This is the junction block of a waterjet head: slurry comes in from the side and leaves downward to the nozzle.

- Three fittings screw in, each with an M16 x 1.5 stud to ISO 6149-2, 12.5 mm long, with an O-ring in the standard's tapered seat.
- A blind plug goes in at the top and the nozzle's holder at the bottom, on one axis. The hose fitting enters at right angles to that axis.
- Plug and hose fitting have 30 mm hexagons, and both must turn freely when tightened.
- The ways in the hose fitting and holder are 6 mm.
- Working pressure: 500 bar. The nozzle has a 1 mm bore.
- It hangs on a hand-set arm, so it should be light.
- 200 a year.

With three ports to 500 bar, I mill the block from solid 316. It has no welds, and the seats are cut after tumbling.

The ports are 16 mm deep, for studs of 12.5. At 50 mm high, the block leaves 18 mm between the floors of the top and bottom ports, and the side port's 16 mm thread fits between them. The webs there are only 1 mm, but they see the same pressure on both sides. That height also carries the plug's spanner clear over the hose fitting.

The width is 28 mm. Round the 17.8 mm ring seat the hoop stress is 50 x (28² + 17.8²) / (28² - 17.8²) = 118 MPa, against a yield of about 205.

A 6 mm way, as in the fittings, joins the ports; the slurry moves there at about 9 m/s. Grit can settle in the 3.5 mm under each stud. The two back corners are rounded by 10 mm to save weight.

The model, in build123d:

```python
"""Head body."""

from math import radians, tan
from build123d import *

PORT_D = 16
PORT_PITCH = 1.5
PORT_DEPTH = 16
PORT_THREAD = 13.5
RING_D, RING_L, RING_TAPER, RING_EDGE = 17.8, 2.4, 15, 0.2  # the standard's tapered seat of the O-ring
BLOCK = (28, 32, 50)
INLET_FACE = 18
WAY_D = 6
CUT = Mode.SUBTRACT


def half_section(*outlines):
    """The sketch to revolve about Z."""
    points = [(d / 2, z) for outline in outlines for d, z in outline]
    points = [p for k, p in enumerate(points) if p != points[k - 1]]
    return Plane.XZ * Face(Wire.make_polygon(points))


def bore_at(plane, spots, d, depth, tap=None, thread=0, flat=False, edge=0):
    """Drilled holes that go down from a plane; a tapped length is drawn at its major diameter, and edge is a lead-in."""
    mouth = [(tap, 0), (tap, -thread), (d, -thread)] if tap else [(d + 2 * edge, 0), (d, -edge)]
    section = half_section([(0, 0), *mouth, (d, -depth), (0, -depth - (0 if flat else 0.3 * d))])
    hole = Solid.revolve(section, 360, Axis.Z)
    return [plane * Pos(x, y) * hole for x, y in spots]


PORTS = [Plane.XY.offset(BLOCK[2] / 2), Plane.YX.offset(BLOCK[2] / 2), Plane.XZ.offset(INLET_FACE)]
RING_FOOT_D = RING_D - 2 * RING_L * tan(radians(RING_TAPER))
PORT_SEAT = [(RING_D + 2 * RING_EDGE, 0), (RING_D - 2 * RING_EDGE * tan(radians(RING_TAPER)), -RING_EDGE), (RING_FOOT_D, -RING_L), (PORT_D - PORT_PITCH, -RING_L - (RING_FOOT_D - PORT_D + PORT_PITCH) / 2)]


def head_outline():
    with BuildSketch() as sketch:
        with Locations((0, BLOCK[1] / 2 - INLET_FACE)):
            Rectangle(*BLOCK[:2])
        fillet(sketch.vertices().group_by(Axis.Y)[-1], 10)
        fillet(sketch.vertices().group_by(Axis.Y)[0], 1.5)
    return sketch.sketch


with BuildPart() as part:
    extrude(head_outline(), BLOCK[2] / 2, both=True)
    for port in PORTS:
        add(bore_at(port, [(0, 0)], PORT_D - PORT_PITCH, PORT_DEPTH, PORT_D, PORT_THREAD, flat=True), mode=CUT)
        add(port * Solid.revolve(half_section([(0, 0), *PORT_SEAT, (0, PORT_SEAT[-1][1])]), 360, Axis.Z), mode=CUT)
    Cylinder(WAY_D / 2, BLOCK[2], mode=CUT)
    add(bore_at(PORTS[2], [(0, 0)], WAY_D, INLET_FACE), mode=CUT)

result = part.part
```
